- One of two upright side plates that carry a model boat's motor and gearbox above its deck.
- Datum: deck top, at the middle of this plate's mortise; x forward, z up.
- Mortise: 20.2 mm long, 4.7 mm wide, through a 4 mm plank.
- The gearbox lies against the plate's inner face. It has 1.7 mm pilot holes, 6.5 mm deep, at (-14.8, 25.1) and (18.1, 33.9), on a line rising 15 degrees forward.
- After removal the gearbox must go back within 0.2 mm of its line, measured 13.5 mm behind the aft hole.
- The motor cap begins 4.7 mm above the line through the holes. Leave it within reach: the top edge may stand 6 mm over that line at most.
- Load: half of a 27 g motor unit, 14 N in the worst drop.
- Hands and spray reach it. 10 a year.

The load is small, so the plate is 4.5 mm spruce, light and easy to glue into the deck. It is 58 mm long and 38 mm high. The top edge follows the 15 degree slope, 4.8 mm over the screw line, then falls slightly toward the bow.

The screws are 2.2 mm thread-forming ones in 2.4 mm holes. Each hole allows 0.1 mm. With the holes 34 mm apart, that makes 0.1 + 0.2 x 13.5 / 34 = 0.18 mm at the measuring point. Counterbores of 5 x 2 mm sink the heads and leave 2.5 mm of wood under them. Above the forward counterbore 1.4 mm of wood remains, the weak spot if a screw is overtightened. The 1 mm rounding thins it to 0.4 mm at the outer face. With 6 mm counterbores and a 1.5 mm rounding nothing would be left at the face, so the counterbore's rim would break open there and could splinter.

The tenon is 20 mm long and relieved at its root, so that the shoulders seat on the plank. All cutting is done from the outer face in one set-up, including the 1 mm rounding of the outer edge.

CAD program (FreeCAD, mm):

```python
"""Port cheek. It lies on its inner face: x is aft, y is up, z is outboard.

The origin is on that face, at the deck top and the middle of the tenon's length.
"""

import math

import FreeCAD as App
import Part
from FreeCAD import Vector

DECK_L = 432
DECK_T = 4
BOW_PLANK_W = 42
BOW_PLANK_X = (DECK_L - BOW_PLANK_W) / 2
SHAFT_X, SHAFT_ANGLE = 130, 15
STRUT_S = -215
STRUT_DROP = -STRUT_S * math.sin(math.radians(SHAFT_ANGLE)) - DECK_T
SKEG_DEPTH = 38
UNDER_DECK_Z = STRUT_DROP + SKEG_DEPTH
DECK_Z = UNDER_DECK_Z + DECK_T
CHEEK_T = 4.5
CHEEK_H = 38
CHEEK_X, CHEEK_L, CHEEK_BOW_H, CHEEK_RAKE = 169, 58, 37, 1
CHEEK_RISE = 16  # sloping top edge over the shaft line
CHEEK_AFT_R, CHEEK_PEAK_R, CHEEK_BOW_R, CHEEK_EDGE_R = 9, 25, 5, 1
CHEEK_SCREW_S, CHEEK_SCREW_RISE = (55, 89), 11.2
CHEEK_BORE_D, CHEEK_BORE_DEPTH = 5, 2  # the forward one stays 0.4 clear of the rounded top edge
CHEEK_HOLE_D = 2.4  # a close fit on the screws: the gearbox goes back within 0.2 of its line, 13.5 behind the aft hole
TENON_L, RELIEF_R = 20, 1.1
SHAFT_TILT = App.Rotation(Vector(0, 1, 0), -SHAFT_ANGLE)
ALONG = SHAFT_TILT.multVec(Vector(1, 0, 0))
ABOVE = SHAFT_TILT.multVec(Vector(0, 0, 1))


def shaft_point(s, rise=0, y=0):
    """A point at station s, so far over the shaft line."""
    return Vector(SHAFT_X, y, DECK_Z) + ALONG * s + ABOVE * rise


def line(start, end):
    return Part.LineSegment(start, end).toShape()


def rounded_polyline(corners):
    """Edges through corners (x, y, radius), open between the first and the last."""
    points = [Vector(x, y, 0) for x, y, radius in corners]
    edges = []
    start = points[0]
    for i in range(1, len(corners) - 1):
        corner, radius = points[i], corners[i][2]
        back = (points[i - 1] - corner).normalize()
        ahead = (points[i + 1] - corner).normalize()
        half = back.getAngle(ahead) / 2
        reach = radius / math.tan(half)
        arc_start, arc_end = corner + back * reach, corner + ahead * reach
        middle = corner + (back + ahead).normalize() * (radius / math.sin(half) - radius)
        edges.append(line(start, arc_start))
        edges.append(Part.Arc(arc_start, middle, arc_end).toShape())
        start = arc_end
    edges.append(line(start, points[-1]))
    return edges


def cheek_screws():
    """In the cheek's side view, from the middle of its tenon's root."""
    points = [shaft_point(s, CHEEK_SCREW_RISE) for s in CHEEK_SCREW_S]
    return [(p.x - BOW_PLANK_X, p.z - DECK_Z) for p in points]


def cheek_outline():
    """Side view above the deck; the top edge follows the shaft, then falls a little toward the bow."""
    slope = math.radians(SHAFT_ANGLE)
    aft, bow = CHEEK_X - BOW_PLANK_X, CHEEK_X + CHEEK_L - BOW_PLANK_X
    aft_top = (CHEEK_X - SHAFT_X) * math.tan(slope) + CHEEK_RISE / math.cos(slope)
    peak = aft + (CHEEK_H - aft_top) / math.tan(slope)
    edges = rounded_polyline([(bow, 0, 0), (bow, CHEEK_BOW_H, CHEEK_BOW_R), (peak, CHEEK_H, CHEEK_PEAK_R), (aft, aft_top, CHEEK_AFT_R), (aft + CHEEK_RAKE, 0, 0)])
    # the shoulders, on either side of the tenon
    aft_shoulder = line(Vector(aft + CHEEK_RAKE, 0, 0), Vector(-TENON_L / 2, 0, 0))
    bow_shoulder = line(Vector(TENON_L / 2, 0, 0), Vector(bow, 0, 0))
    return Part.Face(Part.Wire(edges + [aft_shoulder] + tenon_outline() + [bow_shoulder]))


def tenon_outline():
    """Relieved at the root, so that the shoulders seat on the plank."""
    x = TENON_L / 2
    aft_root, bow_root = Vector(-x, 0, 0), Vector(x, 0, 0)
    aft_side, bow_side = Vector(-x, -2 * RELIEF_R, 0), Vector(x, -2 * RELIEF_R, 0)
    aft_end, bow_end = Vector(-x, -DECK_T, 0), Vector(x, -DECK_T, 0)
    return [
        Part.Arc(aft_root, Vector(-x + RELIEF_R, -RELIEF_R, 0), aft_side).toShape(),
        line(aft_side, aft_end),
        line(aft_end, bow_end),
        line(bow_end, bow_side),
        Part.Arc(bow_side, Vector(x - RELIEF_R, -RELIEF_R, 0), bow_root).toShape(),
    ]


def make_starboard_cheek():
    """Lies on its inner face: y is up, z is outboard."""
    cheek = cheek_outline().extrude(Vector(0, 0, CHEEK_T))
    # outboard edges above the deck
    rim = [e for e in cheek.Edges if e.CenterOfMass.z > CHEEK_T - 0.01 and e.CenterOfMass.y > 0.01]
    cheek = cheek.makeFillet(CHEEK_EDGE_R, rim)
    for x, y in cheek_screws():
        cheek = cheek.cut(Part.makeCylinder(CHEEK_HOLE_D / 2, CHEEK_T + 2, Vector(x, y, -1)))
        cheek = cheek.cut(Part.makeCylinder(CHEEK_BORE_D / 2, CHEEK_BORE_DEPTH + 1, Vector(x, y, CHEEK_T - CHEEK_BORE_DEPTH)))
    return cheek


result = make_starboard_cheek().mirror(Vector(0, 0, 0), Vector(1, 0, 0))
Part.show(result)
```
